A small motor drives the first wheel of a sail servo's gear train through this pinion. 20,000 a year.
- Shaft: above a 1.5 mm shoulder, the end is 1.0 mm in diameter and 2.2 long. Four sharp ribs, 1.08 over their crests, cover the first 1.8 mm.
- Mating wheel: 60 teeth, module 0.25, 20°, shift −0.4, tip 15.3 mm, root 14.08 mm, moulded. Its teeth are thinned by 0.09 mm, which gives the pair all its backlash. Its teeth lie 0.7 to 1.9 mm above the shoulder. Reduction is 6:1.
- Centres are 8.75 mm apart and may be off by 0.1 either way.
- Stall torque is 4.1 mN m; free speed is 8,100 rpm. It runs in grease.
- It turns in a fixed hood, 5.8 mm across inside, whose ceiling is 2.5 mm above the shoulder.

Six to one against 60 teeth means ten teeth of module 0.25. The load is slight: 4.1/1.25 = 3.3 N at the teeth. What matters is getting such fine teeth cheaply and gripping a 1 mm shaft.

I cut it from drawn brass pinion wire. The teeth come with the wire, so each piece only needs drilling and parting.

A profile shift of +0.4 thickens the roots and brings the tip to 3.2 mm. The root is 1.98 mm across, which leaves a rim of 0.49 round the bore. That is thin, so the bore is plain, 1.0 mm, and the shaft's sharp ribs cut their own shallow grooves in it. Keyways would weaken the rim.

The teeth are 2.45 modules deep instead of the usual 2.25. That leaves 0.11 mm between tips and roots, so they don't touch when the centres close by 0.1 mm. The length is 2.2 mm. It fills the shaft's end, covers the wheel's face and stays 0.3 under the ceiling.

CAD program (CadQuery, mm):

```python
"""Motor pinion."""

import math
import cadquery as cq


class Gear:
    def __init__(self, module, teeth, shift, thinned=0.02, depth=2.25):
        self.module = module
        self.teeth = teeth
        self.shift = shift
        self.thinned = thinned
        self.depth = depth


MOTOR_PINION = Gear(0.25, 10, 0.4, 0, 2.45)
PRESSURE_ANGLE = 20
MOTOR_PINION_L = 2.2
MOTOR_END_D = 1


def polar(radius, angle):
    return radius * math.cos(math.radians(angle)), radius * math.sin(math.radians(angle))


def tip_d(gear):
    return gear.module * (gear.teeth + 2 + 2 * gear.shift)


def root_d(gear):
    return tip_d(gear) - 2 * gear.depth * gear.module


def half_tooth(gear, radius):
    """Half the angle that a tooth takes at that radius."""
    pitch_r, pressure = gear.module * gear.teeth / 2, math.radians(PRESSURE_ANGLE)
    thickness = gear.module * (math.pi / 2 + 2 * gear.shift * math.tan(pressure)) - gear.thinned
    roll = math.acos(min(1, pitch_r * math.cos(pressure) / radius))
    return math.degrees(thickness / (2 * pitch_r) + math.tan(pressure) - pressure - math.tan(roll) + roll)


def tooth_flank(gear):
    """One flank from root to tip as (radius, angle): three points on the root's fillet, then the involute."""
    root, tip, m = root_d(gear) / 2, tip_d(gear) / 2, gear.module
    start = max(m * gear.teeth / 2 * math.cos(math.radians(PRESSURE_ANGLE)), root + 0.4 * m)
    involute = [(r, half_tooth(gear, r)) for r in (start + (tip - start) * f for f in (0, 0.1, 0.3, 0.6, 1))]
    return [(root + up * m, involute[0][1] + math.degrees(out * m / root)) for up, out in ((0, 0.3), (0.14, 0.09))] + involute


def toothed(gear):
    """A spur gear's outline, with a tooth on +x."""
    flank, step = tooth_flank(gear), 360 / gear.teeth
    (root, foot), (tip, crest) = flank[0], flank[-1]
    outline = cq.Workplane("XY").moveTo(*polar(root, -foot))
    for at in (step * k for k in range(gear.teeth)):
        up = [polar(r, at - a) for r, a in flank]
        down = [polar(r, at + a) for r, a in reversed(flank)]
        outline = (
            outline.threePointArc(up[1], up[2])
            .spline(up[3:], includeCurrent=True)
            .threePointArc(polar(tip, at), polar(tip, at + crest))
            .spline(down[1:5], includeCurrent=True)
            .threePointArc(down[5], down[6])
            .threePointArc(polar(root, at + step / 2), polar(root, at + step - foot))
        )
    return outline.close()


pinion = toothed(MOTOR_PINION).extrude(MOTOR_PINION_L)
bore = cq.Workplane("XY").circle(MOTOR_END_D / 2).extrude(MOTOR_PINION_L)

result = pinion.cut(bore)
```
